Under the deck of a floor robot, six small laser sensors watch for stairs; this part holds one of them. The datum is the deck's underside, above the middle of the sensor's window, which hangs 34 mm below. Two M4 threads in the deck lie 22 mm to one side, one 4 mm ahead of the datum, the way the sensor looks, and one 16 mm behind. The sensor is a block 11 mm thick, 32 long and 20 deep, with two 3.2 mm cross holes 25.4 mm apart, 10 mm behind its window. Four sensors look forward at 58 degrees from the plumb line and two, at the rear, look outward and back at 37 degrees, and the angle must not drift with vibration or knocks. Splashes of mildly acidic water reach it. That makes 1,800 a year.

Two viewing angles could mean two parts or a slotted, adjustable one. A slot can slip, and then the robot sees a stair too late. I make one angle bracket with two fixed pairs of M3 threads, one pair for 58 degrees and one for 37. The pairs lie about 6 mm apart at each end, which leaves sound metal between the holes.

It is laser-cut from 3 mm S235, folded once and powder-coated. The thickness gives an M3 screw six turns of thread, so no nuts are needed. The upright leg starts 5.5 mm from the datum, flat against the side of the 11 mm block, and reaches 46 mm down, past the lowest thread. The foot carries two 4.5 mm holes for the deck's screws. At 34 mm wide, the bracket takes both hole patterns with material all round.

The model, in OpenSCAD:

```openscad
// Drop bracket. An angle under the deck, tapped for a drop sensor at either rake

$fn = 96;
eps = 0.01;

SIDES = [1, -1];  // the sensor's upper cross hole, then its lower one
CLEAR = 4.5;  // ISO 273 clearance hole for M4
TAP = 3;
STRIP = 3.04;
STRIP_R = 3;

// the usual miniature block with two M3 holes; its window hangs so far under the deck
DROP_SENSOR = [11, 32, 20];
DROP_PITCH = 25.4;
DROP_DEPTH = 34;

DROP_RAKES = [58, 37];  // from the plumb line, in front and behind
DROP_FEET = [[22, -4], [22, 16]];

DROP_HOLES = [for (s = SIDES) [s * DROP_PITCH / 2, -DROP_SENSOR[2] / 2]];  // y, z

leg = (DROP_SENSOR[0] + STRIP) / 2;
u = DROP_FEET[0][0];
front = DROP_FEET[0][1];
rear = DROP_FEET[1][1];

function arc(centre, r, from, to) =
    [for (i = [0 : $fn / 4])
        let (a = from + (to - from) * i / ($fn / 4))
        centre + r * [cos(a), sin(a)]];

// A sensor hole's place on its bracket: y, z
function raked(rake, hole) =
    let (a = 180 - rake)
    [hole[0] * cos(a) - hole[1] * sin(a),
     hole[0] * sin(a) + hole[1] * cos(a) - DROP_DEPTH];

// The section of the bent strip; STRIP_R is the inside radius of its bend.
module strip() {
    bend = [leg + STRIP / 2 + STRIP_R, -STRIP - STRIP_R];
    bottom = -DROP_DEPTH - 12;
    polygon(concat(
        [[leg - STRIP / 2, bottom]],
        arc(bend, STRIP_R + STRIP, 180, 90),
        [[u + 7, 0], [u + 7, -STRIP]],
        arc(bend, STRIP_R, 90, 180),
        [[leg + STRIP / 2, bottom]]
    ));
}

// Drills through the strip, centred on its middle.
module hole(d) {
    cylinder(d = d, h = STRIP + 2 * eps, center = true);
}

difference() {
    translate([0, rear + 7, 0])
        rotate([90, 0, 0])
            linear_extrude(height = rear - front + 14)
                strip();

    for (p = DROP_FEET)
        translate([p[0], p[1], -STRIP / 2])
            hole(CLEAR);

    for (rake = DROP_RAKES, h = DROP_HOLES) {
        p = raked(rake, h);
        translate([leg, p[0], p[1]])
            rotate([0, 90, 0])
                hole(TAP);
    }
}
```
